On a dividing head, a round plate on the work spindle has 360 degree lines round its rim. A fixed pointer on the body is needed to read them.

- The spindle line crosses the body's tilt axis at right angles. Lengths are measured forward from that crossing.
- The plate is 110 mm across and its back face is at 38 mm. The lines start at the back edge of the rim, 0.96 mm apart and about 0.5 mm wide.
- The body offers a round band of 70 mm radius about the tilt axis, cut off flat at 30 mm. A radial M4 thread, 7 mm deep, enters it 19 degrees forward of straight up, in the spindle's plane.
- The plate turns, so the pointer must not touch it.
- No load beyond a brush of the hand or a rag. Coolant and chips are about.
- Yearly need: 1,500.

The thread sits on the band and the lines sit lower and further forward, so the pointer is a flat pad with a bent tongue. Straight on, the tongue would pass about 6 mm above the rim. A 28 degree bend brings its tip to 1.6 mm from the plate's back edge, close enough to read and still clear.

The bend starts 8 mm from the screw, just past the band's front edge at 7.8 mm. The tongue is 5 mm wide and narrows over its last 5 mm to 0.4 mm, less than half the spacing of the lines, so it points at one line only.

A flat pad touches a round band along a single line. I make it 20 mm wide along that line, so that it does not rock sideways under its one screw.

The material is 1 mm brass sheet, laser cut and bent once. It does not rust in coolant, and it takes the 2 mm inside radius without cracking.

CAD program (CadQuery, mm):

```python
"""Pointer.

The origin is on the band, at the screw's axis under the pad. Z points out
along the screw; Y points forward along the pad, 19 degrees down from the
spindle line.
"""

import math

import cadquery as cq

TICK = 0.4  # width of the tongue's tip
CLEAR = {4: 4.5, 5: 5.5, 6: 6.6, 8: 9, 10: 10.5}  # clearance holes, ISO 273
POINTER_T = 1
POINTER_W = 20
POINTER_PAD = 10
TONGUE_W, TONGUE_RUN, TONGUE_L, TONGUE_TIP, TONGUE_BEND, TONGUE_R = 5, 8, 9, 5, 28, 2

sin_b = math.sin(math.radians(TONGUE_BEND))
cos_b = math.cos(math.radians(TONGUE_BEND))


def bend(radius, angle):
    """Point (y, z) on the bend, at an angle from its start."""
    a = math.radians(angle)
    return (TONGUE_RUN + radius * math.sin(a), -TONGUE_R + radius * math.cos(a))


tongue = (
    cq.Workplane("YZ")
    .moveTo(-POINTER_PAD / 2, 0)
    .lineTo(TONGUE_RUN, 0)
    .threePointArc(bend(TONGUE_R, TONGUE_BEND / 2), bend(TONGUE_R, TONGUE_BEND))
    .polarLine(TONGUE_L, -TONGUE_BEND)
    .polarLine(POINTER_T, 90 - TONGUE_BEND)
    .lineTo(*bend(TONGUE_R + POINTER_T, TONGUE_BEND))
    .threePointArc(
        bend(TONGUE_R + POINTER_T, TONGUE_BEND / 2), (TONGUE_RUN, POINTER_T)
    )
    .lineTo(-POINTER_PAD / 2, POINTER_T)
    .close()
    .extrude(TONGUE_W / 2, both=True)
)

# the tongue's end is cut to a point on both sides
y, z = bend(TONGUE_R + POINTER_T / 2, TONGUE_BEND)
tip = cq.Plane(
    origin=(0, y + TONGUE_L * cos_b, z - TONGUE_L * sin_b),
    xDir=(1, 0, 0),
    normal=(0, sin_b, cos_b),
)
corners = (
    cq.Workplane(tip)
    .polyline([(TICK / 2, 0), (TONGUE_W / 2, -TONGUE_TIP), (TONGUE_W / 2, 0)])
    .close()
    .polyline([(-TICK / 2, 0), (-TONGUE_W / 2, -TONGUE_TIP), (-TONGUE_W / 2, 0)])
    .close()
    .extrude(POINTER_T, both=True)
)

pointer = (
    cq.Workplane("XY")
    .box(POINTER_W, POINTER_PAD, POINTER_T, centered=(True, True, False))
    .union(tongue)
    .faces(">Z")
    .workplane(origin=(0, 0, 0))
    .hole(CLEAR[4])
    .cut(corners)
)

result = pointer
```
